- One side of a hand hold for a seated patient during leg training.
- Datum: the middle of a steel beam, 80 mm wide. The bar enters through a 25.2 mm hole in the beam's side, square to it, 72 mm before the beam's end and 4 mm above the beam's middle.
- Inside the beam it meets the opposite side's bar at the middle, where both are joined.
- A stop button, 36 mm across, projects 31 mm from the beam's end. The patient's hand must reach it, but a bump should not.
- A foam sleeve, 25 mm inside and 32 mm outside, covers the bar.
- A ribbed plastic plug closes the free end of the tube. Its head is 32 mm across and 4 mm thick.
- Load: 250 N down, anywhere along the grip.
- 400 a year.

The hands should find a grip at several angles, and the stop button needs shelter. One bend of 180° gives both. The bar runs 147 mm out, turns on an 88 mm radius and comes back 95 mm, ahead of the button. The free end stops 52 mm from the middle, and the head of its plug 48 mm, which leaves a way in for the hand.

The bar is S235 tube, 25 x 2 mm, which fits the sleeve and the beam's hole. The worst place for the load is just past the outermost point of the bend. Bending and twist together then give about 70 MPa at the beam's side.

A single bend in one plane needs one former, and the same piece turned over serves the other side. The bar is welded to the beam and powder coated.

The model, in CadQuery:

```python
"""Handlebar. x runs out from the beam's middle, y toward the beam's end and z up; the origin is on the bar's axis, 4 mm above the beam's middle."""

import cadquery as cq

WALL = 2
BAR_D = 25
BAR_OUT = 147
BAR_R = 88
BAR_RETURN = 95
d = BAR_D
bore = BAR_D - 2 * WALL
start = 0

path = (
    cq.Workplane("XY")
    .moveTo(start, 0)
    .lineTo(BAR_OUT, 0)
    .threePointArc((BAR_OUT + BAR_R, BAR_R), (BAR_OUT, 2 * BAR_R))
    .lineTo(BAR_OUT - BAR_RETURN, 2 * BAR_R)
)

bar = (
    cq.Workplane("YZ")
    .workplane(offset=start)
    .circle(d / 2)
    .circle(bore / 2)
    .sweep(path)
)

result = bar
```
